- A push-pull link along a palletizing robot's forearm. It holds the wrist level, so stretch shows up as tilt of the load.
- Pivots: 1,370 apart, axes parallel.
- At each end it runs beside a lug: on the plus side at the first pivot, with its face 31 from the link's mid-plane, and on the minus side at the second, with its face 33 from it.
- From each lug comes a pin, Ø48 for the first 14 (16 at the second pivot), then Ø40 for a sealed roller bearing 40 x 68 x 38 (outer ring 37 wide) and its lock nut.
- A 48 x 62 x 7 seal runs on the Ø48.
- On the side away from the lug goes a cap with a 5.5 spigot and six M5 screws on Ø86.
- Force: 8 kN, both ways.
- Quantity: 150 a year, for dusty halls and rough handling.

Strength is easy here: the waist has about 2,240 mm² of iron, so 8 kN gives under 4 MPa. Stiffness matters more. Over 1,370 mm the link stretches about 0.03 mm, and it would buckle sideways only at around 200 kN.

It is ductile iron, sand-cast with cored eyes. The section is an H: a 24 mm web between rims 14 wide and 44 high. The flanks are gently hollow, from 94 deep at the ends to 70 in the middle.

The eyes are 52 wide, which leaves 5 to the first lug and 7 to the second. Each is bored from the side away from its lug, so the two open in opposite directions: Ø68 for 42.5, which is spigot plus outer ring, then Ø62 for the seal, then a 1.5 lip. Cap and shoulder hold the bearing, so no circlip is needed. Two 8 mm holes in the web serve for clamping.

The part in CadQuery (millimetres):

```python
"""Upper link."""

from math import acos, atan2, cos, degrees, hypot, radians, sin, tan
import cadquery as cq

FOREARM = 1370
DRAFT = tan(radians(1.2))
BOSS_DRAFT = tan(radians(1.4))
LEAD_IN = 0.8
EYE_BEARING = (40, 68, 38)
EYE_SEAL = (48, 62, 7)
SEAL_BACK = 1.5  # the eyes' seals go in ahead of their bearings, down to a shoulder so thick
RING_STEP = 0.5
EYE_WIDTH = 52
EYE_LIP = 9

EYE_RADIUS, LINK_HALF, LINK_RIM, LINK_WEB = 58, 22, 14, 24
UPPER_LINK_OUTLINE = [(0, 0, 47), (FOREARM / 2, -4031, -4000), (FOREARM, 0, 47), (FOREARM / 2, 4039, -4000)]


def outline(shape, z, inset=0):
    """A wire at height z, drawn anticlockwise round circles (x, y, radius), joined by tangents."""
    normals = []
    for (ax, ay, ra), (bx, by, rb) in zip(shape, shape[1:] + shape[:1]):
        dx, dy = bx - ax, by - ay
        normals.append(degrees(atan2(dy, dx) - acos((ra - rb) / hypot(dx, dy))))
    arcs = []
    for k, (x, y, r) in enumerate(shape):
        sweep_angle = (normals[k] - normals[k - 1]) % 360 - (360 if r < 0 else 0)
        angles = [radians(normals[k - 1] + sweep_angle * t) for t in (0, 0.5, 1)]
        arcs.append([(x + (r - inset) * cos(a), y + (r - inset) * sin(a)) for a in angles])
    path = cq.Workplane("XY", origin=(0, 0, z)).moveTo(*arcs[-1][-1])
    for start, middle, end in arcs:
        path = path.lineTo(*start).threePointArc(middle, end)
    return path.close().val()


def slab(*wires):
    return cq.Workplane(obj=cq.Solid.makeLoft(list(wires), True))


# A cast lever with a raised rim on both sides of its web
lever = (
    slab(
        outline(UPPER_LINK_OUTLINE, -LINK_HALF, DRAFT * LINK_HALF),
        outline(UPPER_LINK_OUTLINE, 0),
        outline(UPPER_LINK_OUTLINE, LINK_HALF, DRAFT * LINK_HALF),
    )
    .faces("<Z or >Z")
    .edges()
    .fillet(4)
)

pocket_top = LINK_HALF + 1
pocket_depth = pocket_top - LINK_WEB / 2
pocket = (
    slab(
        outline(UPPER_LINK_OUTLINE, LINK_WEB / 2, LINK_RIM + 0.1 * pocket_depth),
        outline(UPPER_LINK_OUTLINE, pocket_top, LINK_RIM),
    )
    .faces("<Z")
    .edges()
    .fillet(4)
)

boss_end = EYE_RADIUS - BOSS_DRAFT * EYE_WIDTH / 2
boss = (
    cq.Workplane("XZ")
    .polyline([
        (0, -EYE_WIDTH / 2),
        (boss_end, -EYE_WIDTH / 2),
        (EYE_RADIUS, 0),
        (boss_end, EYE_WIDTH / 2),
        (0, EYE_WIDTH / 2),
    ])
    .close()
    .revolve(360, (0, 0), (0, 1))
)

link = (
    lever.cut(pocket)
    .cut(pocket.mirror("XY"))
    .union(boss)
    .union(boss.translate((FOREARM, 0, 0)))
)

# Stepped bore under a face at z = 0, with a lead-in before each fit
bearing, seal = EYE_BEARING[1] / 2, EYE_SEAL[1] / 2
bearing_depth = EYE_WIDTH - EYE_LIP - RING_STEP
seal_depth = EYE_WIDTH - SEAL_BACK
eye_bore = (
    cq.Workplane("XZ")
    .polyline([
        (0, 1),
        (bearing + LEAD_IN, 1),
        (bearing + LEAD_IN, 0),
        (bearing, -LEAD_IN),
        (bearing, -bearing_depth),
        (seal + LEAD_IN, -bearing_depth),
        (seal, -bearing_depth - LEAD_IN),
        (seal, -seal_depth),
        (28, -seal_depth),
        (28, -EYE_WIDTH),
        (0, -EYE_WIDTH),
    ])
    .close()
    .revolve(360, (0, 0), (0, 1))
)
cap_holes = cq.Workplane("XY").polarArray(86 / 2, 0, 360, 6).circle(5 / 2).extrude(-14)

for tool in (eye_bore, cap_holes):
    link = link.cut(tool.rotate((0, 0, 0), (1, 0, 0), 180).translate((0, 0, -EYE_WIDTH / 2)))
    link = link.cut(tool.translate((FOREARM, 0, EYE_WIDTH / 2)))

# Holes by which a casting is screwed to the machine's plate and hung up for painting
tooling = (
    cq.Workplane("XY", origin=(0, 0, LINK_WEB / 2))
    .pushPoints([(68, 0), (FOREARM - 68, 0)])
    .circle(8 / 2)
    .extrude(-LINK_WEB)
)

result = link.cut(tooling)
```
